A robot's turret turns on a pedestal, and this part narrows the gap between them against spray and holds down a sliding end stop. Measure from the turning axis and the pedestal's flat table, which reaches to radius 335 mm; the turret's skirt ends 11 mm above it at radius 263. At the back a groove at radii 201 to 257 holds the stop, 0.3 mm below the table, and its nose (radii 213 to 245, 7° either side of its middle) stands up past the table and swings 28° each way. Two buffer bays beside the groove lie between radii 190 and 290, up to 73° from the back, and must be covered. In a crash 60 kN tips the stop, and its trailing end lifts with about 20 kN. We need 300 a year.

One flat plate can do both jobs, so I cut it from 8 mm S355. The ring spans radii 268 to 328 and stands just outside the skirt, where it narrows the gap from 11 mm to about 6. At the back it reaches in to radius 182 over 76° each side, which covers the bays.

A slot at radii 211 to 247, 37° each way, clears the nose by 2 mm at its sides and lets it swing fully. The plate then overlaps the stop by almost 10 mm along both edges. Eight countersunk M8 screws stand close to the slot, 5° and 15° from the middle, because the trailing end lifts there. With 10 kN on each lip, 14 mm from the screws and spread over some 60 mm, bending is 6 x 10,000 x 14 / (60 x 8²) = 220 MPa. That is too near the yield of S235.

Two more countersunk screws hold the ends of the inner part, and twenty M8 screws hold the rim. Both faces have 0.5 mm chamfers.

The model, in build123d:

```python
"""Wiper ring. At the back it reaches in under the skirt, and keeps the drag stop in its groove."""

import math
from dataclasses import dataclass, replace
from build123d import *

PITCH = {3: 0.5, 4: 0.7, 5: 0.8, 6: 1, 8: 1.25, 10: 1.5, 12: 1.75, 16: 2, 20: 2.5}  # ISO 261, coarse
CLEARANCE = {3: 3.4, 4: 4.5, 5: 5.5, 6: 6.6, 8: 9, 10: 11, 12: 13.5, 16: 17.5, 20: 22}  # ISO 273, medium
COUNTERBORE = {3: 6.5, 4: 8, 5: 10, 6: 11, 8: 15, 10: 18, 12: 20, 16: 26, 20: 40}
WAYS = {"+X": (1, 0, 0), "-X": (-1, 0, 0), "+Y": (0, 1, 0), "-Y": (0, -1, 0), "+Z": (0, 0, 1), "-Z": (0, 0, -1)}


def station(way, x=0, y=0, z=0):
    """A place whose z points the named way."""
    return Plane((x, y, z), x_dir=(0, 1, 0) if "X" in way else (1, 0, 0), z_dir=WAYS[way]).location


def polar(radius, angle):
    return radius * math.cos(math.radians(angle)), radius * math.sin(math.radians(angle))


def circle_of(pcd, count, start=0):
    return [polar(pcd / 2, start + 360 * k / count) for k in range(count)]


@dataclass(frozen=True)
class Bolts:
    """Like screws. Each place lies under a head, with z out of it; grip is the length that they clamp."""

    size: int
    length: float
    grip: float
    places: tuple

    def at(self, place):
        return replace(self, places=tuple(place * p for p in self.places))

    def seen_from(self, place):
        return self.at(place.inverse())

    @property
    def radius(self):
        """Of their circle about z."""
        return round(math.hypot(self.places[0].position.X, self.places[0].position.Y), 3)

    @property
    def thread_depth(self):
        return math.ceil(self.length - self.grip + 2 * PITCH[self.size])


def bolts(size, length, grip, way, level, points):
    """Screws whose heads point the named way and bear at that level; points give the other two coordinates, in the order x, y, z."""
    axis = "XYZ".index(way[1])
    return Bolts(size, length, grip, tuple(station(way, *p[:axis], level, *p[axis:]) for p in points))


EDGE_BREAK = 0.5
SUNK_HEAD = 2.24  # ISO 10642: the head's diameter over the thread's
TABLE_Z = 377
WIPER_RING = (268, 328, 8)  # inner radius, outer radius, thickness
WIPER_BOLTS = bolts(8, 20, WIPER_RING[2], "+Z", TABLE_Z + WIPER_RING[2], circle_of(600, 20, 9))
SLOT_ARC = 37
DRAG_NOSE = (213, 245, 28)  # inner and outer radius, and height
DRAG_SHELF = (182, 298, 76)
KEEPER_POINTS = [polar(radius, 90 + s * angle) for radius, angle in [(193, 5), (193, 15), (266, 5), (266, 15), (238, 72)] for s in (1, -1)]
KEEPER_BOLTS = bolts(8, 25, WIPER_RING[2], "+Z", TABLE_Z + WIPER_RING[2], KEEPER_POINTS)


def outline(corners, plane=Plane.XY, inset=0, soft=False):
    """A polygon with a radius at each corner (u, v, radius), drawn in by inset; soft corners are parabolas, for lofts."""
    points = [Vector(*c[:2]) for c in corners]
    hand = math.copysign(1, sum(a.cross(b).Z for a, b in zip(points, points[1:] + points[:1])))
    arcs = []
    for k, corner in enumerate(corners):
        before, after = (points[k] - points[k - 1]).normalized(), (points[(k + 1) % len(points)] - points[k]).normalized()
        bend = math.atan2(before.cross(after).Z, before.dot(after))
        inward = Vector(-(before + after).Y, (before + after).X).normalized()
        point = points[k] + inward * (hand * inset / math.cos(bend / 2))
        radius = max(corner[2] - inset * hand * math.copysign(1, bend), 1) if len(corner) > 2 and corner[2] else 0
        reach = radius * abs(math.tan(bend / 2))
        arcs.append((point - before * reach, point + inward * math.copysign(radius / math.cos(bend / 2) - radius, bend) * (not soft), point + after * reach))
    edges = []
    for arc, following in zip(arcs, arcs[1:] + arcs[:1]):
        if (arc[0] - arc[2]).length > 1e-6:
            edges.append(Edge.make_bezier(*arc) if soft else Edge.make_three_point_arc(*arc))
        edges.append(Edge.make_line(arc[2], following[0]))
    return plane * Face(Wire(edges))


def sector(inner, outer, arc, corner, plane):
    """Part of a ring, so many degrees to either side of x, with round corners."""
    with BuildSketch() as sketch:
        Circle(outer)
        Circle(inner, mode=Mode.SUBTRACT)
        Polygon((0, 0), *(polar(2 * outer, s * arc) for s in (-1, 0, 1)), align=None, mode=Mode.INTERSECT)
        fillet([v for v in sketch.vertices() if abs(v.Y) > 1], corner)
    return plane * sketch.sketch.face()


def holes(places, profile):
    """Cuts the same turned hole at each place."""
    tool = Solid.revolve(outline(profile, Plane.XZ), 360, Axis.Z)
    return add([tool.moved(p) for p in places], mode=Mode.SUBTRACT)


def clearance_holes(group, sunk=0, beyond=0):
    """Through holes for screws; sunk is the height of a counterbore or spot face over the heads' seat."""
    r, head, end = CLEARANCE[group.size] / 2, COUNTERBORE[group.size] / 2, -group.grip - beyond
    return holes(group.places, [(0, end), (r, end), (r, 0), *([(head, 0), (head, sunk)] if sunk else []), (0, sunk)])


def countersinks(group):
    """Through holes for ISO 10642 screws, whose heads lie flush."""
    r, rim = CLEARANCE[group.size] / 2, SUNK_HEAD * group.size / 2
    return holes(group.places, [(0, 0), (rim, 0), (r, r - rim), (r, -group.grip), (0, -group.grip)])


def rims_of(face):
    """The outline of a flat face and those of its windows, without its round holes."""
    return [face.outer_wire(), *(wire for wire in face.inner_wires() if len(wire.edges()) > 1)]


def end_faces(part, way):
    """The flat faces that lie furthest the named way."""
    axis = Axis((0, 0, 0), WAYS[way])
    return part.faces().filter_by(axis).group_by(axis)[-1]


def break_edges(body, *ways, size=EDGE_BREAK):
    """Chamfers the rims of the faces that look the named ways."""
    return chamfer([edge for way in ways for face in end_faces(body.part, way) for rim in rims_of(face) for edge in rim.edges()], size)


(inner, outer, thick), back = WIPER_RING, Plane.XY.rotated((0, 0, 90))
with BuildPart() as ring:
    with BuildSketch():
        Circle(outer)
        Circle(inner, mode=Mode.SUBTRACT)
        add(sector(*DRAG_SHELF, 12, back))
        add(sector(DRAG_NOSE[0] - 2, DRAG_NOSE[1] + 2, SLOT_ARC, 4, back), mode=Mode.SUBTRACT)
    extrude(amount=thick)
    clearance_holes(WIPER_BOLTS.at(Pos(0, 0, -TABLE_Z)))
    countersinks(KEEPER_BOLTS.at(Pos(0, 0, -TABLE_Z)))
    break_edges(ring, "+Z", "-Z")

result = ring.part
```
